- Job: a cross-beam under the floor of a water tank. It carries the floor plate and one row of the work table's feet.
- It spans between two mild steel base members whose inner faces are 1600 mm apart.
- Its top lies flush with theirs, 180 mm above the shop floor, and the floor plate rests on it. Keep 50 mm clear above the shop floor.
- Load: water, 2.8 kN per metre over the whole span, and three table feet of 460 N each, at mid-span and 420 mm to both sides.
- Sag under full load: at most 2 mm, so that the table stays level.
- Damp air and occasional splashes; painted together with the tank.
- 80 a year.

The load is steady and the ends are simple, so a length of hollow section does the job. It is S235, like its neighbours, and welds straight to them.

Taken as simply supported, the water gives 2800 × 1.6²/8 = 896 N m at mid-span and the feet add 359. I stand a 50 × 100 × 4 tube on edge. Its section modulus is about 26.8 cm³, so the stress is 47 MPa. Sag decides more than strength: it comes to about 1.2 mm, inside the 2 mm allowed. The 100 mm height leaves 80 mm above the shop floor.

The tube is sawn square at 1600. Welding closes both ends, so a 4 mm hole in the underside, 400 mm from the middle, lets the hot air out. There it also stays clear of the floor plate.

The model, in build123d:

```python
"""Bearer."""

from build123d import *

Z = Vector(0, 0, 1)
TANK_W = 1800
BASE = 100
TUBE_WALL = 4
BEARER_W = 50
VENT_D = 4  # lets the air out of each closed tube as it is welded
LEAD_IN = 0.5
hole_table = []  # every drilled hole of the piece last built, for its programs


def rounds(points, way, d, length, mode=Mode.ADD):
    """Cylinders that start at the points and run along way."""
    with Locations(*[Plane(tuple(p), z_dir=way).location for p in points]):
        Cylinder(d / 2, length, align=(Align.CENTER, Align.CENTER, Align.MIN), mode=mode)


def drilled(points, way, d, depth, **more):
    rounds(points, way, d, depth, Mode.SUBTRACT)
    if more.get("bored") or more.get("reamed"):
        with Locations(*[Plane(tuple(p), z_dir=way).location for p in points]):
            Cone(d / 2 + LEAD_IN, d / 2, LEAD_IN, align=(Align.CENTER, Align.CENTER, Align.MIN), mode=Mode.SUBTRACT)
    if more.get("reamed") and not (more.get("through") or more.get("to_floor")):
        rounds(points, way, d - 0.2, depth + 1, Mode.SUBTRACT)
    hole_table.extend(dict(at=tuple(Vector(p)), way=tuple(way), d=d, depth=depth, **more) for p in points)


def steel_tube(w, h, length, mitred=False):
    """Cold-formed hollow section along x, about its middle; mitres leave the -y side long."""
    with BuildSketch(Plane.YZ) as section:
        RectangleRounded(w, h, 2 * TUBE_WALL)
        RectangleRounded(w - 2 * TUBE_WALL, h - 2 * TUBE_WALL, TUBE_WALL, mode=Mode.SUBTRACT)
    extrude(section.sketch, amount=length / 2, both=True)
    if mitred:
        for end in (-1, 1):
            split(bisect_by=Plane((end * length / 2, -w / 2, 0), z_dir=(-end, -1, 0)))
    drilled([(length / 4, 0, -h / 2)], Z, VENT_D, TUBE_WALL, through=True)


with BuildPart() as tube:
    steel_tube(BEARER_W, BASE, TANK_W - 2 * BASE)

result = tube.part
```
